Three of these gears share the load in the planetary stage of a servo gearhead.

- Each meshes with a 24-tooth sun and a fixed 96-tooth internal ring, module 0.5, 20° pressure angle, straight teeth. Centre distance to the sun: 15 mm.
- It turns on a drawn-cup needle bearing, 9 mm outside and 9 mm long, which must be pressed in and stay round.
- Thrust washers, 12 mm outside, stand 12.2 mm apart on either side.
- Load: 150 N at each of the two meshes at peak, reversing. Speed on its pin: 4,270 rpm.
- Backlash matters: each mesh may add at most 0.03 mm.
- Greased for life. With three in a gearhead, 6,000 are needed a year.

Centre distance and module fix the tooth count: 2 x 15 / 0.5 - 24 = 36, which also fits the ring, since 24 + 2 x 36 = 96.

The blank is turned from 16MnCr5, hobbed and case-hardened, because small teeth meeting two partners every turn need a hard flank over a tough core. Bore and both faces are ground after hardening.

The gear is 12 mm wide, leaving 0.1 mm to each washer. At 150 N a tooth root sees about 150 / (12 x 0.5 x 0.38) = 66 MPa. Teeth are thinned by 0.012 mm; a partner thinned alike makes 0.024 mm a mesh. The bore is 8.988 mm, an N6 fit that grips the drawn cup, and 3.9 mm of steel remains between it and the tooth roots. Chamfers of 0.3 mm on the tooth ends help the gear slide into mesh.

CAD program (CadQuery, mm):

```python
"""Planet."""

from math import acos, cos, degrees, pi, radians, sin, tan
import cadquery as cq

LEAD = 0.3  # lead-in chamfer
PRESSURE_ANGLE = 20
MODULE = 0.5
PLANET_TEETH = 36
THINNING = 0.012
NEEDLE_D = 9
PLANET_W = 12
PLANET_BORE = NEEDLE_D - 0.012


def polar(r, angle):
    return r * cos(radians(angle)), r * sin(radians(angle))


def turn(points):
    """Revolves a contour of (radius, z) points about Z."""
    return cq.Workplane("XZ").polyline(points).close().revolve(360, (0, 0, 0), (0, 1, 0))


def half_tooth(teeth, module, r, thinning):
    """Half the angle that an involute tooth spans at radius r."""
    pitch_r, pressure = teeth * module / 2, radians(PRESSURE_ANGLE)
    roll = acos(min(pitch_r * cos(pressure) / r, 1))
    return (pi * module / 2 - thinning) / (2 * pitch_r) + tan(pressure) - pressure - tan(roll) + roll


def spur_flank(teeth):
    """(radius, half angle) at foot, middle and tip of a tooth."""
    pitch_r = teeth * MODULE / 2
    return [(r, degrees(half_tooth(teeth, MODULE, r, THINNING))) for r in (pitch_r - MODULE, pitch_r, pitch_r + MODULE)]


def spur(teeth):
    """The outline of a spur gear with a tooth on x."""
    flank, step = spur_flank(teeth), 360 / teeth
    foot_r, foot_a = flank[0]
    outline = cq.Workplane("XY").moveTo(*polar(foot_r, -foot_a))
    for k in range(teeth):
        at = k * step
        up = [polar(r, at - a) for r, a in flank]
        down = [polar(r, at + a) for r, a in flank[::-1]]
        onward = polar(foot_r, at + step - foot_a)
        root = polar(MODULE * (teeth / 2 - 1.25), at + step / 2)  # the hob leaves it round
        outline = (
            outline.threePointArc(up[1], up[2])
            .lineTo(*down[0])
            .threePointArc(down[1], down[2])
            .threePointArc(root, onward)
        )
    return outline.close()


def tooth_ends(gear, tip, width):
    """Chamfers both ends of the teeth, so that they slide into mesh."""
    for z, way in ((0, 1), (width, -1)):
        gear = gear.cut(turn([(tip - LEAD, z), (tip + LEAD, z + way * 2 * LEAD), (tip + LEAD, z)]))
    return gear


bore_r = PLANET_BORE / 2
bore = turn([
    (0, 0),
    (bore_r + LEAD, 0),
    (bore_r, LEAD),
    (bore_r, PLANET_W - LEAD),
    (bore_r + LEAD, PLANET_W),
    (0, PLANET_W),
])

planet = spur(PLANET_TEETH).extrude(PLANET_W)
planet = tooth_ends(planet, MODULE * (PLANET_TEETH + 2) / 2, PLANET_W)
planet = planet.cut(bore)

result = planet
```
